Each propeller blade on our drone hinges on an upright sleeve, so that it can swing back when it hits something or is folded. Design that sleeve; we use 3,200 a year.

z = 0 is the top of the lower aluminium plate. That plate has a round seat, 8 mm across and 1.5 deep, with an M4 thread below it. The upper plate, 6 mm thick, starts at z 10.2 and has an 8 mm hole right through. Between them sit a 1.6 mm plastic washer, the blade's eye (8 high, 8.2 bore) and a spring washer.

At top speed the blade pulls sideways with 1.3 kN. An M4 cap screw from above keeps the sleeve in place, and its tightening must not pinch the blade. It works wet with spray and without grease.

The pull should go into both plates, so the sleeve reaches 1.5 mm into the lower seat and 2.8 mm into the upper hole: 14.5 mm long in all. The screw's head lands on the sleeve's end, mostly sunk in the upper plate. Tightening it clamps the sleeve against its seat and leaves the blade free.

Outside it is 7.97 mm, which slips into both plates with 0.03 mm of play. The 4.2 mm bore clears the screw's thread and leaves a wall of 1.9 mm. A sharp edge there could catch the fillet under the screw's head, which may be up to 4.7 mm across, so that the head wouldn't land flat. Both ends of the bore therefore have a 0.3 mm chamfer, which opens them to 4.8 mm.

The upper end takes slightly more than half the pull, about 670 N. On 36 mm² of ring that is 19 MPa in shear. Bending, with the pull taken at one point, gives at most 4,000 N mm / 46 mm³ = 87 MPa. Stainless 303 holds that unhardened, turns cleanly from bar, and resists the spray. Chamfers of 0.3 mm lead it into its holes.

The model, in CadQuery:

```python
"""Blade sleeve. Takes the blade's pull in double shear; the bolt only holds it down.

Here z = 0 is the sleeve's lower end, which stands at z -1.5 in the brief.
"""

import cadquery as cq

PIN_CHAMFER = 0.3
BLADE_PIN_D = 8
BLADE_PIN_PLAY = 0.03
BLADE_PIN_L = 14.5
BLADE_PIN_BORE = 4.2

result = (
    cq.Workplane("XY")
    .circle((BLADE_PIN_D - BLADE_PIN_PLAY) / 2)
    .circle(BLADE_PIN_BORE / 2)
    .extrude(BLADE_PIN_L)
    .edges("%CIRCLE")
    .chamfer(PIN_CHAMFER)  # in the bore it clears the fillet under the screw's head
)
```
